A quadcopter's flying cell hangs under its body, and this cover holds and guards it. Customers take it off by hand to change the cell, and the 30 g aircraft gets dropped from 1 m. Positions are from the body's centre in mm; depths are below the tub's flat underside.

- Cell: 20 wide, y −14.2 to 12.8, depth 0.4 to 6.9, 6.3 g, pressed down by foam.
- Battery plug: x −9.1 to −4.1, y 13.4 to 16.6, hanging to depth 6.4. The cell must not slide against it.
- Tub floor: 1.4 thick, with two slots 1.8 long. One is 4.2 wide with its outer edge at y −15.95; the other is 3.0 wide, at y 19.05. The camera lies over the wider slot, 1.3 above the floor.
- Kerbs on the tub, 0.8 high: inner faces at x ±11.6, and in line with both slots' outer edges, where they run only from x 4.4 to 6.8 on each side.
- Ground: depth 12.2.

It must go on one way round only. Quantity: 200,000 a year.

Two latches, one in each end wall, hook over the tub's floor and let go when pinched. They are 4.0 and 2.8 mm wide to suit the unequal slots, so the cover cannot go on backwards.

Each latch must bend 0.4 mm to pass its slot. Slits beside it run down to the cover's floor and make it 8.35 mm long. At 1.1 mm thick its strain is 1.5 x 1.1 x 0.4 / 8.35² = 0.95 per cent, which ABS takes at every cell change. Ribs 1.4 mm proud give the fingertips a hold.

The box is 23 x 34.9 mm and 8 mm deep, which leaves 4.2 mm to the ground. It fits inside the kerbs, so a sideways knock goes into them and not into the latches. A rib 6 mm wide stops the cell 0.2 mm behind its end, short of the plug.

It is injection moulded, open toward the tub.

CAD program (CadQuery, mm):

```python
"""Battery cover. Heights count up from the ground; the tub's flat underside is at 12.2."""

import math
import cadquery as cq

DRAFT = 1.0
BOTTOM_Z = 12.2
FLOOR_T = 1.4  # the tub's floor, which the latches hook over
FLOOR_Z = BOTTOM_Z + FLOOR_T
COVER_WALL = 1.1
COVER_W, COVER_FRONT_Y, COVER_Z, COVER_R = 23.0, -15.9, 4.2, 1.2
COVER_REAR_Y, COVER_REAR_R = 19.0, 4.5
CELL_Z = COVER_Z + COVER_WALL
LATCHES = [(COVER_FRONT_Y, -1, 4.0), (COVER_REAR_Y, 1, 2.8)]  # end wall, way out and width; unequal, so the cover fits one way only
LATCH_SLIT, LATCH_BARB, LATCH_H = 1.0, 0.45, 1.2
GRIP_W, GRIP_OUT, GRIP_Z, GRIP_TOP_Z = 1.2, 1.4, 10.0, 11.9  # ribs for a fingertip on each latch
CELL_L = 27.0
CELL_Y = -0.7
CELL_STOP_W, CELL_STOP_Z = 6.0, 7.5  # rib that keeps the cell off its plug


def lean(height, angle=DRAFT):
    return height * math.tan(math.radians(angle))


def block(x0, x1, y0, y1, z0, z1, draft=0):
    """A box with these sides at z0, which narrows by the draft toward z1."""
    grow = 2 * lean(abs(z1 - z0), -draft) if draft < 0 else 0
    wide, narrow = (z1, z0) if draft < 0 else (z0, z1)
    return (
        cq.Workplane("XY", origin=((x0 + x1) / 2, (y0 + y1) / 2, wide))
        .rect(abs(x1 - x0) + grow, abs(y1 - y0) + grow)
        .extrude(narrow - wide, taper=abs(draft))
    )


def cover_body(inset, top=BOTTOM_Z):
    plan = (
        cq.Sketch()
        .rect(COVER_W - 2 * inset, COVER_REAR_Y - COVER_FRONT_Y - 2 * inset)
        .vertices(">Y")
        .fillet(COVER_REAR_R - inset)
        .reset()
        .vertices("<Y")
        .fillet(COVER_R - inset * 0.7)
        .reset()
    )
    return (
        cq.Workplane("XY", origin=(0, (COVER_FRONT_Y + COVER_REAR_Y) / 2, top))
        .placeSketch(plan)
        .extrude(COVER_Z + inset - top, taper=0.6)
        .faces("<Z")
        .edges()
        .fillet(0.7 - 0.4 * inset)
    )


def latch_slits():
    slit = (
        block(-LATCH_SLIT / 2, LATCH_SLIT / 2, -1.1, 1.1, CELL_Z, BOTTOM_Z + 1, -0.6)
        .faces("<Z")
        .edges("|Y")
        .fillet(0.4)
        .val()
    )
    places = [(side * (width / 2 + GRIP_W + LATCH_SLIT / 2), y - out * 0.6) for side in (1, -1) for y, out, width in LATCHES]
    return cq.Workplane("XY").pushPoints(places).eachpoint(lambda loc: slit.moved(loc), combine=True)


cover = cover_body(0)
for y, out, width in LATCHES:  # a rib for the fingertip at each side of the barb
    profile = [(y + out * a, z) for a, z in ((-0.5, GRIP_Z - GRIP_OUT - 0.5), (GRIP_OUT, GRIP_Z), (GRIP_OUT, GRIP_TOP_Z), (-0.5, GRIP_TOP_Z))]
    for x in (width / 2, -width / 2 - GRIP_W):
        cover = cover.union(cq.Workplane("YZ", origin=(x, 0, 0)).polyline(profile).close().extrude(GRIP_W))
cover = cover.cut(cover_body(COVER_WALL)).cut(latch_slits())
stop_y = CELL_Y + CELL_L / 2 + 0.2
cover = cover.union(block(-CELL_STOP_W / 2, CELL_STOP_W / 2, stop_y, stop_y + 1.1, COVER_Z + 0.6, CELL_STOP_Z, 0.55))
for y, out, width in LATCHES:  # a latch in each end wall, pinched to let go
    profile = [(y + out * a, z) for a, z in ((0, BOTTOM_Z), (0, FLOOR_Z + 0.05), (LATCH_BARB, FLOOR_Z + 0.05), (LATCH_BARB, FLOOR_Z + 0.3),
                                             (-0.2, FLOOR_Z + LATCH_H), (-COVER_WALL, FLOOR_Z + LATCH_H), (-COVER_WALL, BOTTOM_Z))]
    cover = cover.union(cq.Workplane("YZ").polyline(profile).close().extrude(width / 2, both=True))

result = cover
```
